This hub passes a motor's torque from a steel axle into a plastic wheel on an indoor robot. The datum is the outboard end of the drive pulley, against which the hub is clamped.

- Axle: 9.98 diameter, with a flat 3.5 from its axis, ending 26 from the datum. A washer and M5 end screw clamp the hub endwise.
- A fixed cover has a 24 mm opening round the hub, with its outer face 10 from the datum. Hair must not find a wide gap there.
- Wheel: bore 18, back face 18 from the datum, five 4.5 holes on a 30 circle.
- Peak torque 1.5 N m, both ways. The wheel comes off for service.
- 800 a year.

Plastic on a keyed shaft would work loose, so the torque enters the wheel over a wide metal flange. Five M4 screws on the 30 circle carry 1.5 / (5 x 0.015) = 20 N each.

The hub is turned from 6061-T6. Spigot, flange and bore are cut in one chucking, so the wheel runs true to the axle. It is then tapped in a jig and anodised.

- **Barrel:** 22 across, which leaves 1 mm all round in the cover's opening.
- **Flange:** 40 x 7, starting 1 mm clear of the cover. An M4 set screw enters through its rim, between two wheel screws, and bears on the axle's flat.
- **Spigot:** 17.8 across and 8.5 long, to centre the wheel.

At 26.5 long, the hub stands 0.5 proud of the axle, so the end screw clamps it.

The part in OpenSCAD (millimetres):

```openscad
// Wheel hub.

$fn = 96;

TRACK = 336;
LEAD_IN = 0.5;
BELT_W = 10;
CARRIER_X = 86;
BEARING_SPAN = 37;
AXLE_COLLAR = [12, 1];
AXLE_SEAT = 10;
SHIM = [16, 10.04, 1];
PULLEY_FLANGE = [54, 1];
PULLEY_HUB = [25, 8];
HUB_D = 22;
HUB_FLANGE = [40, 7];
HUB_SPIGOT = [17.8, 8.5];
HUB_PCD = 30;
WHEEL_BACK = -4;
SPOKES = 5;
COLLAR_X = CARRIER_X + BEARING_SPAN;
SHIM_X = COLLAR_X + AXLE_COLLAR[1];
PULLEY_X = SHIM_X + SHIM[2];
PULLEY_L = 2 * PULLEY_FLANGE[1] + BELT_W + 1 + PULLEY_HUB[1];
HUB_X = PULLEY_X + PULLEY_L;
HUB_FACE = TRACK / 2 + WHEEL_BACK - HUB_X;
HUB_L = HUB_FACE + HUB_SPIGOT[1];
HUB_SCREW_Z = HUB_FACE - HUB_FLANGE[1] / 2;
eps = 0.01;

module bore(d, depth, lead_in = 0) {
    translate([0, 0, -eps])
        cylinder(d = d, h = depth + 2 * eps);
    if (lead_in > 0)
        translate([0, 0, -eps])
            cylinder(r1 = d / 2 + lead_in + eps, r2 = d / 2, h = lead_in + eps);
}

// A section of (radius, z), revolved about z.
module turned(points) {
    rotate_extrude()
        polygon(points);
}

barrel = HUB_D / 2;
flange = HUB_FLANGE[0] / 2;
spigot = HUB_SPIGOT[0] / 2;
back = HUB_FACE - HUB_FLANGE[1];
c = LEAD_IN;

module hub() {
    difference() {
        turned([
            [0, 0], [barrel - c, 0], [barrel, c], [barrel, back],
            [flange - c, back], [flange, back + c],
            [flange, HUB_FACE - c], [flange - c, HUB_FACE],
            [spigot, HUB_FACE], [spigot, HUB_L - c], [spigot - c, HUB_L], [0, HUB_L]
        ]);
        bore(AXLE_SEAT, HUB_L, LEAD_IN);
        for (n = [0 : SPOKES - 1])
            rotate([0, 0, (n + 0.5) * 360 / SPOKES])
                translate([HUB_PCD / 2, 0, back])
                    bore(4, HUB_FLANGE[1]);
        translate([0, 0, HUB_SCREW_Z])
            rotate([0, 90, 0])
                bore(4, flange);
    }
}

hub();
```
